The pedestal of a motion platform is a hollow box, and an electronics board lives inside it. This piece closes the box's outer end and keeps its two long walls square.

Heights are from the top of the foot, widths from the middle.

- It fits between walls whose inner faces lie at ±94 mm, and stands on the foot. All three are welded together.
- Above it, the pedestal's head slopes up outward at 30 degrees; its underside is 227 mm high at this piece's inner face.
- The board, 112 wide and 84 high, hangs behind a cover and must come out with it.
- The cover is 160 by 186 mm, centred 110 mm up, with M5 screws at ±71 across and ±84 up and down from its centre.
- With the deck parked, side forces from the legs reach 39 kN at the pedestal, shared with another cross wall and four gussets.
- Six a year.

This wall is both a stiffener and a doorway, so I make the opening only as large as the board and the cables below it need. The outline is 188 by 227 mm in 12 mm S235, laser-cut. The square top edge meets the sloping head along its inner face only, so no bevel is needed.

The window is 124 by 150 mm with 8 mm corner radii. The board passes with 6 mm to spare on each side. That leaves 32 mm of plate beside the window, 35 below and 42 above, a closed frame that still ties the walls together.

The four M5 holes go straight into the web, whose 12 mm gives plenty of thread without nuts inside the box. Both lower corners are cut off by 12 mm to clear the weld seams between walls and foot.

CAD program (CadQuery, mm):

```python
"""Outer web."""

import math
import cadquery as cq

LOW_R, LOW_Z, SLOPE = 913, 284, 30            # lower joints; their journals rise outward
M5 = (5, 0.8, 4.2)
FOOT_T = 20
WEB_T = 12
WEB_Y = 100
GUSSET_R = (895, 1095)
SNIPE = 12
CROSS_W = 2 * WEB_Y - WEB_T
HEAD_T = 20
WINDOW_W, WINDOW_H, WINDOW_Z = 124, 150, 110  # the pedestal's hollow houses the station board
COVER_SCREWS = [(x, y) for x in (-71, 71) for y in (-84, 84)]
BRACKET_T = 15
PIN_H = 85


def head_underside(r):
    """Height of the pedestal head's underside above the foot."""
    slope = math.radians(SLOPE)
    return LOW_Z - (PIN_H + BRACKET_T + HEAD_T) / math.cos(slope) + (r - LOW_R) * math.tan(slope) - FOOT_T


window = (
    cq.Workplane("XY", origin=(0, WINDOW_Z, 0))
    .rect(WINDOW_W, WINDOW_H)
    .extrude(WEB_T)
    .edges("|Z")
    .fillet(8)
)

result = (
    cq.Workplane("XY")
    .box(CROSS_W, head_underside(GUSSET_R[1] - WEB_T / 2), WEB_T, centered=(True, False, False))
    .edges("|Z and <Y")
    .chamfer(SNIPE)
    .cut(window)
    .faces(">Z")
    .workplane(origin=(0, WINDOW_Z, 0))
    .pushPoints(COVER_SCREWS)
    .hole(M5[0])
)
```
